Please design the deck that carries the turning joint of a small desktop robot arm. Measure from the turning axis, x ahead and y left.

Four upright M3 screws hold it, at x ±22 and y ±22 mm. They end 17 mm above the base plate. A micro servo comes up from below with its shaft on the axis. Its case is 22.8 x 12.2 mm with its middle at x 5.3, and its ears, 32.3 mm over both, press against the deck 14 mm above the base plate. A clamp below pulls them up with two M3 screws at x 5.3, y ±9.3.

On top sits a bearing ring, 44 mm outside and 36.2 inside, held from below by two 2 mm screws at x 0, y ±20.05. The arm tips it with up to 0.13 N m.

Dry classrooms, rebuilt ten times a year; 200 decks a year.

Between the servo's ears at 14 mm and the screw ends at 17 mm there is room for a 3 mm sheet. Everything else is holes in one plane, so I cut it by laser from 3 mm MDF.

The window is 23.3 x 12.6 mm, about 0.2 mm clear of the case all round. It leaves 4.5 mm of each ear bearing on the board. Its far corners lie 18.1 mm from the axis, just inside the ring, so the ring rests on whole board.

The plate is a 51.4 mm square. At the posts this would leave only 2.4 mm of board beside each hole, so each corner gets a lobe of 6.3 mm radius. That gives 5 mm round the corner and 56.6 mm overall.

Post and clamp holes are 2.6 mm, in which M3 screws cut their own thread. The ring's screws pass through 2.4 mm holes and bite in the ring. Tipping puts 0.13 / 0.044 = 3 N on a pair of posts.

The model, in CadQuery:

```python
"""Deck."""

import cadquery as cq

T = 3  # each batch is gauged, 3 to 3.2, and the bearing ring's height follows it
PILOT = 2.6  # an M3 screw cuts its own thread
SMALL_CLEAR = 2.4  # clearance for the ring's 2 mm screws
SERVO_L = 22.8
SERVO_NOSE = 6.1  # from the output's axis to the nearer end of the case
SERVO_MID = SERVO_L / 2 - SERVO_NOSE
WINDOW = (23.3, 12.6)  # SG90 case
COLLAR_PITCH = 18.6
POST_PITCH = 44
POSTS = [(x * POST_PITCH / 2, y * POST_PITCH / 2) for x in (1, -1) for y in (-1, 1)]
DECK_W, DECK_LOBE = 51.4, 6.3
RING_OD, RING_ID = 44, 36.2
RING_SCREWS = [(0, s * (RING_OD + RING_ID) / 4) for s in (-1, 1)]


def servo_window(hole):
    """Window for an SG90 and the clamp's two screws."""
    return (
        cq.Workplane("XY")
        .rect(*WINDOW)
        .pushPoints([(0, -COLLAR_PITCH / 2), (0, COLLAR_PITCH / 2)])
        .circle(hole / 2)
        .extrude(T)
    )


lobes = cq.Workplane("XY").pushPoints(POSTS).circle(DECK_LOBE).extrude(T)

deck = (
    cq.Workplane("XY")
    .box(DECK_W, DECK_W, T, centered=(True, True, False))
    .union(lobes)
    .edges("|Z")
    .filter(lambda e: min(abs(e.Center().x), abs(e.Center().y)) < POST_PITCH / 2 - DECK_LOBE / 2)
    .fillet(DECK_LOBE)
    .cut(servo_window(PILOT).translate((SERVO_MID, 0, 0)))
    .faces(">Z")
    .workplane(origin=(0, 0, T))
    .pushPoints(POSTS)
    .hole(PILOT)
    .pushPoints(RING_SCREWS)
    .hole(SMALL_CLEAR)
)

result = deck
```
